Each front knuckle of the shuttle needs an arm for its tie rod to pull on. The same piece should serve left and right, turned over; that makes 100 a year.

Datum is the kingpin's axis at wheel-centre height. The knuckle is a steel block with a flat rear face 40 mm behind the axis, 40 wide and reaching 50 mm up and down. The tie rod's M12 bolt stands upright, 110 mm behind the axis and 17 mm inboard. Its spacer sits on the arm at 48 mm above the wheel's centre, and the rod pulls sideways 34 mm higher still.

With one wheel against a kerb, the whole 7.3 kN of the steering gear can go through one arm. The wheel's rim limits you to 19 mm outboard of the axis.

The rod's pull bends the arm sideways and also twists it, because it acts above the plate. I use a flat 20 mm S355 plate, welded to the knuckle's rear face.

The bolt is 70 mm behind that face, so the bending moment is 511 N·m. At 34 mm wide the plate sees 133 MPa. The pull lies 44 mm above the plate's middle, and that twist adds roughly 100 MPa of shear. Together they come to about 200 MPa, against 345 for S355 of this thickness.

The root's 34 mm leaves 3 mm of knuckle on each side for the weld. The plate keeps this width as it slants inboard to the bolt, and its end is rounded at 16 mm. It ends 127 mm behind the kingpin, and nowhere reaches more than 17 mm outboard, clear of the rim.

With a square root, the weld would be too weak. It would take only a 3 mm fillet at the sides, and 2 mm on top, where the knuckle ends. Even 3 mm all round, with a throat of 2.1 mm, would see about 280 MPa at the upper corners, and a fillet on S355 is good for about 250. So the root's upper and lower edges each have a 9 mm bevel at 45 degrees, which leaves a 2 mm nose between them. It is welded right through, with the nose ground back to clean metal before the second side is filled, so that the joint is as strong as the plate. The two bevels are alike, so the arm can still be turned over.

Laser cutting gives the outline, and the bevels are milled. The 12.3 mm hole is drilled in a jig, since its place sets the steering angles. A flat plate can simply be turned over for the other side.

CAD program (FreeCAD, mm):

```python
"""Steering arm, as fitted on the right. x runs rearward from the kingpin's axis and y outboard; z = 0 is the plate's underside, 28 mm above the wheel's centre."""

import math
import FreeCAD as App
import Part
from FreeCAD import Vector

KNUCKLE = (40, 100, 40)
STEERING_ARM = (110, 17)
ARM_Z = (28, 48)
ROOT_BEVEL = 9  # above and below, for a weld right through; a 2 mm nose is left


def rounded_corner(before, p, after, r):
    """Start, middle and end of the arc that rounds corner p."""
    a, b = (before - p).normalize(), (after - p).normalize()
    half = a.getAngle(b) / 2
    reach = r / math.tan(half)
    return p + a * reach, p + (a + b).normalize() * (r / math.sin(half) - r), p + b * reach


(long, inward), root = STEERING_ARM, KNUCKLE[2]
thickness = ARM_Z[1] - ARM_Z[0]

p1 = Vector(root, -17, 0)
p2 = Vector(long + 17, -inward - 18, 0)
p3 = Vector(long + 17, -inward + 16, 0)
p4 = Vector(root, 17, 0)
a1, a2, a3 = rounded_corner(p1, p2, p3, 16)
b1, b2, b3 = rounded_corner(p2, p3, p4, 16)
profile = Part.Wire([
    Part.LineSegment(p1, a1).toShape(),
    Part.Arc(a1, a2, a3).toShape(),
    Part.LineSegment(a3, b1).toShape(),
    Part.Arc(b1, b2, b3).toShape(),
    Part.LineSegment(b3, p4).toShape(),
    Part.LineSegment(p4, p1).toShape(),
])
arm = Part.Face(profile).extrude(Vector(0, 0, thickness))
arm = arm.cut(Part.makeCylinder(12.3 / 2, thickness, Vector(long, -inward, 0)))

# the root's upper and lower edges
root_edges = [
    e for e in arm.Edges
    if abs(e.CenterOfMass.x - root) < 0.01 and abs(e.CenterOfMass.z - thickness / 2) > 1
]
result = arm.makeChamfer(ROOT_BEVEL, root_edges)
Part.show(result)
```
